A jaw of a small hand-held claw keeps its angle as it opens because this link, beside a driven lever, ties it to the base. Its two pivots are 37 mm apart, on pins with legs of 2.5 x 1.1 mm, and it swings about 50° in a gap 3.2 mm high; the mirrored link's base pivot is only 14 mm away in the same layer, so neither may reach 7 mm toward the other. The worst pull is 108 N along the link, when a child pushes with full force on a hard object at the tips of the wide-open jaws. It works indoors, and 40,000 are needed a year.

The link is only pulled or pushed along its length, so a straight bar is enough. The 3.2 mm gap takes 3 mm plywood, laser-cut.

The ends are 10.2 mm eyes round 2.8 mm holes, which the pin's legs just pass. An eye reaches 5.1 mm from its pivot, so the two links stay 3.8 mm apart at the base. The bar between the eyes is 9.5 mm wide.

The weakest section is beside a hole, with (10.2 - 2.8) x 3 = 22 mm² of wood. The 108 N pull makes 4.9 MPa there. The pin presses on the hole with 108 / (2.5 x 3) = 14 MPa, so the wood under the pin is loaded harder than the link itself. The piece is symmetrical, and can't be fitted the wrong way round.

CAD program (build123d, mm):

```python
"""Inner link. Straight link from pivot E along x."""

from build123d import *

PLY = 3
E = Vector(0, 7)  # inner link on base
D = Vector(-36.5, 13)  # jaw on inner link
PIVOT_HOLE = 2.8  # just passes the corners of a split pin's legs
ARM_W = 9.5
EYE = 10.2

length = (D - E).length
with BuildPart() as link:
    with BuildSketch():
        Rectangle(length, ARM_W, align=(Align.MIN, Align.CENTER))
        with Locations((0, 0), (length, 0)):
            Circle(EYE / 2)
            Circle(PIVOT_HOLE / 2, mode=Mode.SUBTRACT)
    extrude(amount=PLY)

result = link.part
```
